A small latch holds a nailer's pusher back during loading. This spring returns the latch after the thumb lets go. Positions (behind, above) are from the latch's pivot.

What it fits:
- a 7 mm sleeve as pivot, with 5.3 mm free along it between the latch's face and a 10 mm shoulder;
- a fixed 3 mm screw at (6.3, 8.5), to bear on;
- a 2 mm hole in the latch at (3.8, −10), through 2 mm sheet.

What it does: the latch swings 12°, and at the full swing the spring should have added at least 5 N·mm. It is used a few times for each loading, outdoors. 4,000 a year.

Torque about a pivot that already has a sleeve calls for a torsion spring wound round it, bent from 0.8 mm spring steel wire.

The coil's mean diameter is 8.8 mm, so it is 8.0 mm inside, which leaves 0.5 mm a side on the sleeve. Just under four turns at 0.9 mm pitch take 4.4 mm of the 5.3 mm length.

Its rate is 206,000 × 0.8⁴ / (64 × 8.8 × 4) = 37 N·mm per radian, so winding it by the full 12° adds 7.8 N·mm. With four full turns, though, it would miss the need by 1.1 N·mm. The screw and the latch both push the legs forward, so about the first 6° of the swing would only bring the coil against the sleeve, and nothing would return the latch over them. The other 6° would add 37 × 0.105 = 3.9 N·mm.

So the coil is wound 15° short of four turns, which changes its rate by only 1%, and the hook's leg leans 15° to the rear when free. The coil then lies against the sleeve even with the latch closed, and the whole 12° adds its 7.8 N·mm. At full swing the spring is wound by about 21° and gives 13.7 N·mm. The wire then sees about 270 MPa, which is low for spring steel.

Both legs are 10 mm long and leave the coil in nearly opposite directions. One lies straight against the fixed screw, and has to be held forward, with less than 1 N, while the screw goes in. The other turns through a 1.5 mm radius, runs back alongside the coil and passes through the latch's hole, so it can't slip off.

The model, in FreeCAD:

```python
"""Latch spring. One leg bears on the stop screw, the other hooks into the latch.

The origin is on the pivot's axis: x points behind, y down, and z away from the latch, whose face is at z = -1.
The spring is drawn free: in place, the latch holds the hook's leg further forward.
"""

import math

import FreeCAD as App
import Part
from FreeCAD import Vector

# The latch spring; its coil is wound short of the full turns by the lean, in degrees, which keeps it against the sleeve
COIL = dict(wire=0.8, r=4.4, pitch=0.9, turns=4, lean=15, hook=3, bend=1.5, leg=10)

c = COIL
height = c["pitch"] * (c["turns"] - c["lean"] / 360)

coil = Part.makeHelix(c["pitch"], height, c["r"])
leg = Part.makeLine(Vector(c["r"], -c["leg"], 0), Vector(c["r"], 0, 0))

bend_start = Vector(c["r"], c["leg"] - c["bend"], height)
bend_end = Vector(c["r"], c["leg"], height - c["bend"])
bend_mid = Vector(c["r"], bend_start.y, bend_end.z) + Vector(0, 1, 1) * (c["bend"] * math.sqrt(0.5))
hook = Part.Wire([
    Part.makeLine(Vector(c["r"], 0, height), bend_start),
    Part.Arc(bend_start, bend_mid, bend_end).toShape(),
    Part.makeLine(bend_end, Vector(c["r"], c["leg"], -c["hook"])),
])
hook.rotate(Vector(0, 0, 0), Vector(0, 0, 1), -c["lean"])  # to the rear
wire = Part.Wire([leg, *coil.Edges, *hook.Edges])

profile = Part.Wire(Part.makeCircle(c["wire"] / 2, Vector(c["r"], -c["leg"], 0), Vector(0, 1, 0)))
result = wire.makePipeShell([profile], True, False, 0)
Part.show(result)
```
